- Closes the underside of a drone's nose and carries its electronics.
- Datum: the aircraft's centre; distances run forward, heights from the underside of the centre plate, to which the floor bolts with M3 at ±22 mm, 62 and 84 mm forward.
- It lies between two arms, each 30 mm wide, which leave the centre at 45° either side of forward. It may start 48 mm forward.
- Fuselage outline: 101 mm wide, ending 158 mm forward, corners of 20 mm radius. Its 2 mm wall stands 1.5 mm below the datum height and is held by M3 screws at ±36, 149.5 forward.
- Electronics on 5.5 mm hexagon posts: M3 on a 30.5 mm square, centred 129 forward.
- Battery tray: M3 at ±18, 96.5 forward.
- Payload socket: 6 mm neck, 32 to the right, 109 forward.
- Load: about 20 N downward at full thrust.
- No openings for rain. Keep it light. 200 a year.

The wall's seat lies 1.5 mm below the centre plate, and a rim needs some metal under it. A 3 mm plate with its edge milled down to 1.5 mm does both: the rim carries the wall, and the step inside it locates the wall all round.

I rout it from 7075-T6 and leave 0.3 mm to each arm, so the arms can go in at their own angle without fighting the floor.

The load is small, so six pockets, each 2 mm deep, take out what isn't needed and leave a closed 1 mm skin against rain. Full-thickness lands remain under the screws; those for the electronics are 10 mm wide, enough for the 5.5 mm posts. All pockets open upward and have 3.5 mm corners for one cutter.

CAD program (FreeCAD, mm):

```python
"""Nose floor. Forward is -y and the aircraft's right is -x; z = 0 is the floor's underside, 3 mm below the brief's datum."""

import math
import FreeCAD as App
import Part
from FreeCAD import Vector


def four(x, y, middle=0):
    """Four places, mirrored about the centre line and about y = middle."""
    return [(sx * x, middle + sy * y) for sy in (-1, 1) for sx in (-1, 1)]


def both(x, *ys):
    """Places left and right of the centre line."""
    return [(sx * x, y) for y in ys for sx in (-1, 1)]


M3_HOLE = 3.4
ROUTER_R = 3.5  # inside corners of routed plates
ARM_W = 30
SKIN_T = 1.5  # the rim under the fuselage wall
PLATE_T = 3
NOSE_BOLTS = both(22, -62, -84)
FLOOR_POCKET = 2  # the floor is hollowed this deep from inside, between the seats of what stands on it
NOSE_POCKETS = [(at, size, ROUTER_R, FLOOR_POCKET) for size, places in {(30, 38): [(0, -72)], (21, 49): [(0, -128.5)], (24, 38): both(32.5, -123), (16, 19): both(37, -85)}.items()
                for at in places]
HULL_W, NOSE_Y, TAIL_Y, HULL_R = 101, -158, 138, 20
WALL, FIT = 2, 0.3  # the fuselage wall, and the play to it and to the arms
FLOOR_END = 48  # the floor starts this far from the centre
NOSE_LUGS = both(36, -149.5)
TRAY_SCREWS = four(18, 96.5)
STACK_Y, STACK_PITCH = -129, 30.5  # four M3 on a 30.5 mm square, the standard of flight electronics
STACK_BOLTS = four(STACK_PITCH / 2, STACK_PITCH / 2, STACK_Y)
SOCKET_AT = (-32, -109)
SOCKET_HOLE = 6


def rounded_box(at, size, radius, bottom, height):
    """A box centred on at in plan, with its upright edges rounded."""
    (x, y), (width, length) = at, size
    box = Part.makeBox(width, length, height, Vector(x - width / 2, y - length / 2, bottom))
    return box.makeFillet(radius, [e for e in box.Edges if e.BoundBox.ZLength > height / 2])


def hull_plate(thickness, inset=0):
    size = (HULL_W - 2 * inset, TAIL_Y - NOSE_Y - 2 * inset)
    return rounded_box((0, (NOSE_Y + TAIL_Y) / 2), size, HULL_R - inset, 0, thickness)


def pockets(places, top):
    """What is milled out of a plate's top face; places: (place, size, corner radius, depth)."""
    return [rounded_box(at, size, radius, top - depth, depth) for at, size, radius, depth in places]


def floor_outline(way):
    """What lies between two arms, toward the nose (way -1) or the tail (way 1)."""
    apex, far = (ARM_W / 2 + FIT) * math.sqrt(2), 200
    corners = [(FLOOR_END - apex, FLOOR_END), (far - apex, far), (apex - far, far), (apex - FLOOR_END, FLOOR_END)]
    points = [Vector(way * x, way * y, 0) for x, y in corners]
    return Part.Face(Part.makePolygon(points + points[:1]))


def hole(at, diameter):
    return Part.makeCylinder(diameter / 2, PLATE_T + 2, Vector(*at, -1))


floor = hull_plate(SKIN_T).fuse(hull_plate(PLATE_T, WALL + FIT))  # the step locates the shell
floor = floor.removeSplitter().common(floor_outline(-1).extrude(Vector(0, 0, PLATE_T)))
floor = floor.cut(pockets(NOSE_POCKETS, PLATE_T))
holes = [hole(at, M3_HOLE) for at in NOSE_BOLTS + NOSE_LUGS + STACK_BOLTS + TRAY_SCREWS[:2]]
holes.append(hole(SOCKET_AT, SOCKET_HOLE))
floor = floor.cut(holes)

result = floor.removeSplitter()
Part.show(result)
```
